Job: close one side of an indoor network cabinet, and come off with a key and two hands. One person lifts it, so keep it under 15 kg.

Datum is the centre of the opening, in the plane of the panel's outer face; x runs along the cabinet, y up, depth inward. The opening is 670 wide, between posts, and runs from y -824 to 824. Bars and a beam stand 20.4 behind the face. The ledge below has slots 31 x 3 at x ±200, centred 15.5 deep. The panel tips out at the top and is lifted out of them.

Two latches sit at (±305, 0), each in a cut-out 43.4 x 23.2. Their noses, 12 wide and from 7 to 13.5 deep, pass out through the panel's edges into the posts. A 19 mm cam lock with 16 mm flats goes at (0, 781). Expect knocks and people leaning on it. We build 4,000 a year.

A flat sheet this size would drum and bow, so the panel is a tray, 668 x 1,645 mm and 19 mm deep. That leaves 1 mm at each side and 3 mm at the top. Lips 12 mm wide turn in along the two long edges and stiffen them. The panel's edges stand 1.4 mm in front of the bars, and its lips as far in front of the beam, and these stop it when someone leans on it.

With the bars behind it, 1.21 mm DC01 is enough, and the panel weighs about 11 kg. It is turret punched, folded and powder coated. The lips stop 52 mm short of the ends, because the ends are folded last.

Two tabs, 30 mm wide, reach 10 mm down from the lower flange into the slots, with 0.5 mm free at each end. At each latch a 14 mm window in the edge lets the nose out. It cuts only 5.5 mm into the lip, so the lip runs on unbroken behind it. The lock's hole has two flats, so the cylinder can't turn with the key.

The part in FreeCAD (millimetres):

```python
"""Side panel."""

import math

import FreeCAD as App
import Part
from FreeCAD import Vector

HEIGHT = 1728
THIN = 1.21
BEND_R = 1.3
THIN_RELIEF = 3.2
SLIT = 2
SEAM = 0.2
PAN_H = 40
POST_Y = 378
POST_SIDE = 43
POST_L = HEIGHT - 2 * PAN_H
PANEL_D, PANEL_GAP, PANEL_TOP_GAP = 19, 1, 3
PANEL_LIP, PANEL_LIP_SHORT, NOSE_CUT = 12, 50, 5.5
SIDE_W = 2 * (POST_Y - POST_SIDE - PANEL_GAP)
TAB_X = 200
TAB_W = 30
TAB_L = 10
TAB_IN = 16
LATCH_IN = 29
LATCH_CUT = (43.4, 23.2)
NOSE_W = 12
NOSE_FACE = 7
LOCK_Z = 781
LOCK_D = 19
LOCK_FLATS = 16
BOTH = (-1, 1)

XZ = App.Rotation(Vector(1, 0, 0), 90)  # normal to -y
YZ = App.Rotation(Vector(1, 1, 1), 120)  # normal to +x


def rounded(corners):
    """Closed wire through square corners, each given as a point and its radius."""
    trims = []
    for i, (p, r) in enumerate(corners):
        before, after = corners[i - 1][0], corners[(i + 1) % len(corners)][0]
        a = p + (before - p).normalize() * r
        b = p + (after - p).normalize() * r
        middle = p + (a - p + b - p) * (1 - math.sqrt(0.5))
        trims.append((a, middle, b, r))
    edges = []
    for (a, middle, b, r), following in zip(trims, trims[1:] + trims[:1]):
        if r > 0:
            edges.append(Part.Arc(a, middle, b).toShape())
        edges.append(Part.LineSegment(b, following[0]).toShape())
    return Part.Wire(edges)


def folded(path, t, r):
    """Section of a bent sheet: the path runs along one face, with the metal on its left."""
    points = [Vector(*p) for p in path]
    along = [(b - a).normalize() for a, b in zip(points, points[1:])]
    left = [Vector(-d.y, d.x, 0) for d in along]
    normals = list(zip(left[:1] + left, left + left[-1:]))
    near, across = [], []
    for p, (m, n) in zip(points, normals):
        turn = m.cross(n).z
        if turn > 0:
            radii = (r + t, r)
        elif turn < 0:
            radii = (r, r + t)
        else:
            radii = (0, 0)
        near.append((p, radii[0]))
        across.append((p + (m + n) * (t / (1 + m.dot(n))), radii[1]))
    return Part.Face(rounded(near + across[::-1]))


def bend(plane, path, start, end):
    """A length of bent sheet, from start to end along the plane's normal."""
    sheet = folded(path, THIN, BEND_R).extrude(Vector(0, 0, end - start))
    sheet.Placement = App.Placement(plane.multVec(Vector(0, 0, start)), plane)
    return sheet


def block(xs, ys, zs):
    """A box between two values of x, of y and of z."""
    low = Vector(*[min(v) for v in (xs, ys, zs)])
    size = [abs(b - a) for a, b in (xs, ys, zs)]
    return Part.makeBox(*size, low)


def double_d(d, flats):
    flat_sides = block((-flats / 2, flats / 2), (-d, d), (0, THIN))
    return Part.makeCylinder(d / 2, THIN).common(flat_sides)


width = SIDE_W

x, low, high, relief = width / 2, -POST_L / 2, POST_L / 2 - PANEL_TOP_GAP, THIN_RELIEF
inside, nose, lip = THIN + SEAM, NOSE_W / 2 + 1, x - PANEL_LIP
path = [(-lip, PANEL_D), (-x, PANEL_D), (-x, 0), (x, 0), (x, PANEL_D), (lip, PANEL_D)]
tray = bend(XZ, path, relief - high, -low - relief)
for end, s in ((low, 1), (high, -1)):  # the lips stop short of the ends, which are folded last
    short = end + s * PANEL_LIP_SHORT
    tray = tray.cut(block((-x, x), (end, short + s * SLIT), (PANEL_D - relief, PANEL_D)))
    for k in BOTH:
        tray = tray.fuse(block((k * x, k * (x - THIN)), (end + s * inside, short), (relief, PANEL_D)))

ends = [(low, TAB_IN - relief), (low, 0), (high, 0), (high, PANEL_D)]
tray = tray.fuse(bend(YZ, ends, relief - x, x - relief))

tab = [(low - TAB_L, TAB_IN - THIN), (low, TAB_IN - THIN), (low, relief)]
for s in BOTH:
    tray = tray.fuse(bend(YZ, tab, s * TAB_X - TAB_W / 2, s * TAB_X + TAB_W / 2))
    # a window for the latch's nose; the lip runs on behind it
    tray = tray.cut(block((s * x, s * (x - NOSE_CUT)), (-nose, nose), (NOSE_FACE - 1, PANEL_D)))

latch_x, latch_y = LATCH_CUT
latches = [
    Part.makeBox(latch_x, latch_y, THIN, Vector(s * (width / 2 - LATCH_IN) - latch_x / 2, -latch_y / 2, 0))
    for s in BOTH
]
lock = double_d(LOCK_D + 0.3, LOCK_FLATS + 0.3).translated(Vector(0, LOCK_Z, 0))

for opening in [*latches, lock]:
    tray = tray.cut(opening)

result = tray.removeSplitter()
Part.show(result)
```
